Below the cover of a prosthetic thumb, the root still shows its pivot. The heel closes it and moves with the thumb. From the pivot's centre: the thumb's frame ends in two cheeks, 8.7 mm apart and rounded to 3.3 mm radius, inside a 13 mm round outline. Between them stands a fixed carrier 8 mm wide, about which the thumb turns 60°. The pivot is a 2.5 mm pin that must be driven out sideways for repair. The cover above ends 0.4 mm over a plane tilted 27°, which crosses 1.3 mm above the pivot's centre but 0.9 mm below one end of its 12 mm pin, and is about 17 mm wide there. A fixed cap lies 10.5 mm below the pivot. Only touch and light knocks load the heel; 150 a year are wanted.

This is a small rounded shell with a fork-shaped hollow, and it has no real load. Powder-printed PA12 suits the shape and the number, and matches the other covers.

The outside carries on the cover's curve, which closes 8 mm below the pivot. The slot cuts that tip away, so the heel ends about 7 mm below the pivot, and it stays above the fixed cap as the thumb turns. The top follows the tilted plane 0.4 mm below it, which leaves an even seam of 0.8 mm.

Inside, pockets fit the frame's cheeks with 0.15 mm of play, enough for a bond. The slot between them is 9 mm wide, 0.5 mm a side clear of the carrier, because that piece stands still while the heel moves. A 2.8 mm hole in line with the pivot pierces the wall on the seam's high side. On the low side the heel ends below the pin, and the cover hides the pin's end. Once the cover is off, the pin and a drift can pass without removing the heel.

The model, in build123d:

```python
"""Thumb heel, drawn about the thumb's swing axis: z is up, y outward, and the pivot runs along x with its centre at (0, 10, 41)."""

import functools
import math
from build123d import *

FRONT = (0, -1, 0)
LEFT = (-1, 0, 0)
END_PLAY = 0.05
PRINT_GAP = 0.15  # a side
JOINT_PIN = 2.5
BUSH_FLANGE = 0.3
CORE_W = 8
OUTER_W = 4.4
CHANNEL_W, FORK_W = (w + 2 * (BUSH_FLANGE + END_PLAY) for w in (OUTER_W, CORE_W))
MOTOR_FACE = -31.6
BLOCK_END = -34.8
MOTOR_D = 10
MOTOR_L = 37
SWING_AT = (-16, -11)
SWING_TURN = 135
THUMB_SKIN = [(33, 1.5, 6.5, 10), (34.5, 5, 3, 13.3), (37, 7.4, 0.3, 16), (41, 8.7, -2.3, 18.2), (48, 9.1, -4, 19.6), (54, 9, -2, 21), (60, 8.8, 1, 23.6), (65.5, 8.6, 3.8, 26.5),
              (71, 8.2, 6, 29.6), (77, 7.7, 7.5, 31), (88, 6.9, 11.2, 30.2), (99, 6.6, 13.6, 30.8), (105, 6.5, 14.8, 31.2), (110, 6.2, 15.8, 30.3), (115.5, 5.3, 17, 28.4),
              (121, 4.3, 19.2, 27.5), (124.8, 3.1, 21, 26.7), (126, 1.4, 22.6, 25.3)]
THUMB_PIVOT = (10, 41)
THUMB_LEAN = 12
THUMB_DRIVE_SHIFT = -1.7
FRAME_D = 13
FRAME_EYE = 3.3
SEAM_AT, SEAM_SLOPE, SEAM_GAP = (-21.5, 41.5), 27, 0.8
THUMB_NOTCH = [(-9, 30), (0.8, 30), (0.8, 48.5), (3.2, 51), (3.2, 55), (-1, 58), (-9, 58)]


def circle_of(radius, count, start=0):
    return [(radius * math.cos(a), radius * math.sin(a)) for a in (math.radians(start + 360 * k / count) for k in range(count))]


SIDE = Plane((0, 0, 0), x_dir=FRONT, z_dir=LEFT)
CARRIER = Pos(*SWING_AT) * Rot(0, 0, SWING_TURN)
FRAME = Pos(0, *THUMB_PIVOT) * Rot(-THUMB_LEAN, 0, 0)


def turned(profile):
    """A solid of revolution about z from (radius, z) corners."""
    with BuildPart() as solid:
        with BuildSketch(Plane.XZ):
            outline(profile)
        revolve(axis=Axis.Z)
    return solid.part


def outline(points, mode=Mode.ADD):
    points = [tuple(p)[:2] for p in points]
    area = sum(a[0] * b[1] - a[1] * b[0] for a, b in zip(points, points[1:] + points[:1]))
    Polygon(*(points if area > 0 else points[::-1]), align=None, mode=mode)


def lever(a, ra, b, rb, mode=Mode.ADD):
    """Two discs and the web between their tangents."""
    a, b = Vector(a), Vector(b)
    spread = math.degrees(math.acos((ra - rb) / (b - a).length))
    left, right = ((b - a).normalized().rotate(Axis.Z, turn) for turn in (spread, -spread))
    way = (b - a).normalized()
    edges = [Edge.make_three_point_arc(a + left * ra, a - way * ra, a + right * ra), Edge.make_line(a + right * ra, b + right * rb),
             Edge.make_three_point_arc(b + right * rb, b + way * rb, b + left * rb), Edge.make_line(b + left * rb, a + left * ra)]
    add(Face(Wire(edges)), mode=mode)


def brick(x, y, z):
    return Solid.make_box(x[1] - x[0], y[1] - y[0], z[1] - z[0], Plane((x[0], y[0], z[0])))


def rod(d, z0, z1):
    return Solid.make_cylinder(d / 2, z1 - z0, Plane((0, 0, z0)))


def even(rows, count):
    """Rows at even steps, on curves that pass through the given ones and never overshoot them."""
    steps = [math.hypot(b[0] - a[0], max(abs(v - u) for u, v in zip(a[1:5], b[1:5]))) for a, b in zip(rows, rows[1:])]
    rates = [[(v - u) / h for u, v in zip(a, b)] for a, b, h in zip(rows, rows[1:], steps)]
    slopes = [rates[0], *([2 * p * q / (p + q) if p * q > 0 else 0 for p, q in zip(a, b)] for a, b in zip(rates, rates[1:])), rates[-1]]
    out = []
    for i in range(count):
        s, k = i * sum(steps) / (count - 1), 0
        while k < len(steps) - 1 and s > steps[k]:
            s, k = s - steps[k], k + 1
        t, h = s / steps[k], steps[k]
        out.append([(1 + 2 * t) * (1 - t) ** 2 * a + t * (1 - t) ** 2 * h * p + t * t * (3 - 2 * t) * b + t * t * (t - 1) * h * q for a, b, p, q in zip(rows[k], rows[k + 1], slopes[k], slopes[k + 1])])
    return out


def section(x0, x1, y0, y1, widest, front_left, front_right, back, count=24):
    """A smooth closed outline; a fullness of 2 is an ellipse, 3 is nearer a square."""
    points = []
    for c, s in circle_of(1, count, 60):
        n = back if s > 0 else front_left if c < 0 else front_right
        r = (abs(c) ** n + abs(s) ** n) ** (-1 / n)
        points.append(Vector((x0 + x1) / 2 + (x1 - x0) / 2 * r * c, widest + (y1 - widest if s > 0 else widest - y0) * r * s))
    return Wire([Edge.make_spline(points, periodic=True, parameters=list(range(count + 1)))])


def skin(rows, count=20, place=lambda along: Pos(0, 0, along)):
    return Solid.make_loft([place(row[0]) * section(*row[1:]) for row in even(rows, count)])


@functools.cache
def thumb_body():
    return skin([(z, -w, w, y0, y1, (y0 + y1) / 2, 2.15, 2.15, 2.15) for z, w, y0, y1 in THUMB_SKIN], 40)


@functools.cache
def hollow_thumb():
    boss_end, motor_end = THUMB_DRIVE_SHIFT - BLOCK_END + 0.3, THUMB_DRIVE_SHIFT - MOTOR_FACE + MOTOR_L + 0.5
    with BuildPart() as thumb:
        add(thumb_body())
        add(FRAME * turned([(0, 1), (FRAME_D / 2 + PRINT_GAP, 1), (FRAME_D / 2 + PRINT_GAP, boss_end), (MOTOR_D / 2 + 0.4, boss_end), (MOTOR_D / 2 + 0.4, motor_end), (0, motor_end)]), mode=Mode.SUBTRACT)
        add(FRAME * (rod(FRAME_D + 2 * PRINT_GAP, -5, 2) & frame_cheeks(PRINT_GAP)), mode=Mode.SUBTRACT)
        with BuildSketch(Plane(FRAME * SIDE.location)):  # room for nut, link and carrier
            outline([(-4, 0), (-4, 24), (7.5, 24), (10.5, 17), (20, 17), (20, -12), (-7, -12), (-4, -4)])
        extrude(amount=FORK_W / 2 + PRINT_GAP, both=True, mode=Mode.SUBTRACT)
        with BuildSketch(Plane(FRAME * SIDE.location)):  # way of the motor's leads
            outline([(0, 12), (11.5, 12), (9.8, 24), (9, 28.5), (8.9, 33.5), (7.5, 40), (7.5, motor_end + 2.5), (5.5, motor_end + 5.5), (-1.5, motor_end + 5.5), (-3, motor_end + 2.5), (-3, motor_end - 1)])
        extrude(amount=1.8, both=True, mode=Mode.SUBTRACT)
        with BuildSketch(Plane.YZ):
            outline(THUMB_NOTCH)
        extrude(amount=12, both=True, mode=Mode.SUBTRACT)
    return thumb.part


def under_seam(lift):
    return CARRIER.inverse() * Pos(SEAM_AT[0], 0, SEAM_AT[1]) * Rot(0, SEAM_SLOPE, 0) * brick((-40, 40), (-50, 20), (-30, lift))


def frame_cheeks(play=0.0):
    """The side view of the thumb frame's fork."""
    with BuildPart() as cheeks:
        with BuildSketch(SIDE):
            lever((0, 0), FRAME_EYE + play, (0, 40), 16 + play)
        extrude(amount=FRAME_D, both=True)
    return cheeks.part


with BuildPart() as heel:
    add(hollow_thumb())
    add(under_seam(-SEAM_GAP / 2), mode=Mode.INTERSECT)
    add(FRAME * Rot(0, 90, 0) * rod(JOINT_PIN + 0.3, -12, 12), mode=Mode.SUBTRACT)  # way for the pivot pin and its drift

result = heel.part
```
